- Closes one end of a tank scanner's sensing head against dust and drips. It must come off for service.
- Datum: the head's mid-plane, and heights above the tank floor. The head is a tube 134 mm long in the travel direction, from 4 to 153 mm high, with 3 mm walls. Bars pass just outside its sides and top, so the plate must stay within that outline.
- Inside the walls, 16 mm square posts and a 16 mm high carrier end flush with the tube.
- M4 threads face the plate at (±56, 66), (±56, 127), (±24, 15) and (0, 82).
- Seal supplied: a foam ring 3 mm thick and 6 mm wide, which seals when squeezed to 2 mm. The screws pass inside the ring, so they are set wet in sealant, which a key still breaks.
- Knocks against tank fittings are likely.
- 80 a year.

The foam must always be squeezed by the same third, however hard the screws are driven. So the plate has a raised pad on its inner side that seats metal to metal on the posts. Round it runs a rebate 2 mm deep and 6.5 mm wide, which takes the 6 mm ring.

The outline is 133.5 x 148.25 mm, a quarter of a millimetre inside the tube at sides and top, so it can't foul the bars there.

At 6 mm thick, the plate keeps 4 mm behind the rebate and 3.75 mm under the countersinks. The seven M4 heads lie flush, so nothing catches on tank fittings.

The outline is cut by laser from 5052 sheet. The rebate is then milled, the holes are drilled and countersunk in a jig, and the plate is painted. The hole pattern is symmetrical, so one part fits both ends.

The model, in build123d:

```python
"""End plate, laid flat: x from the head's mid-plane, y the height above the tank floor, z outward from the pad's face."""

from build123d import *

CLEAR = {3: 3.4, 4: 4.5, 5: 5.5, 6: 6.6}
SINK = {3: 6.8, 4: 9.0}  # countersinks for ISO 10642
SIDES = (-1, 1)
HEAD_L = 134
HEAD_TOP = 153
GAP = 4
END_T = 6
WALL_T = 3
POST = 16
POST_X = HEAD_L / 2 - WALL_T - POST / 2
END_SCREW_Z = (66, 127)
TIE_Z = 82
CARRIER_SCREW_X, CARRIER_SCREW_Z = 24, 15
END_SCREWS = [*((s * POST_X, z) for s in SIDES for z in END_SCREW_Z), *((s * CARRIER_SCREW_X, CARRIER_SCREW_Z) for s in SIDES), (0, TIE_Z)]
END_SIZE, END_Z = (HEAD_L - 0.5, HEAD_TOP - GAP - 0.75), (GAP + 0.5 + HEAD_TOP - 0.25) / 2  # 0.25 inside the tube at sides and top, and 0.5 above its underside
END_GASKET_W = 6
END_REBATE = 2
END_PAD_IN, END_PAD_R = END_GASKET_W + 0.5, 2
Z = Vector(0, 0, 1)
UP = (Align.CENTER, Align.CENTER, Align.MIN)


def on(point, way):
    """A place at the point with its z along way."""
    return Location(Plane(point, z_dir=way))


def holes(points, way, d, depth):
    with Locations(*[on(p, way) for p in points]):
        Cylinder(d / 2, depth, align=UP, mode=Mode.SUBTRACT)


def countersunk(points, way, m, depth):
    holes(points, way, CLEAR[m], depth)
    with Locations(*[on(p, way) for p in points]):
        Cone(SINK[m] / 2, CLEAR[m] / 2, (SINK[m] - CLEAR[m]) / 2, align=UP, mode=Mode.SUBTRACT)


def end_outline(inset=0, radius=0.5):
    with BuildSketch() as end:
        with Locations((0, END_Z)):
            RectangleRounded(*(size - 2 * inset for size in END_SIZE), radius)
    return end.sketch


with BuildPart() as plate:
    extrude(Pos(0, 0, END_REBATE) * end_outline(), amount=END_T - END_REBATE)
    extrude(end_outline(END_PAD_IN, END_PAD_R), amount=END_REBATE)
    countersunk([(x, y, END_T) for x, y in END_SCREWS], -Z, 4, END_T)

result = plate.part
```
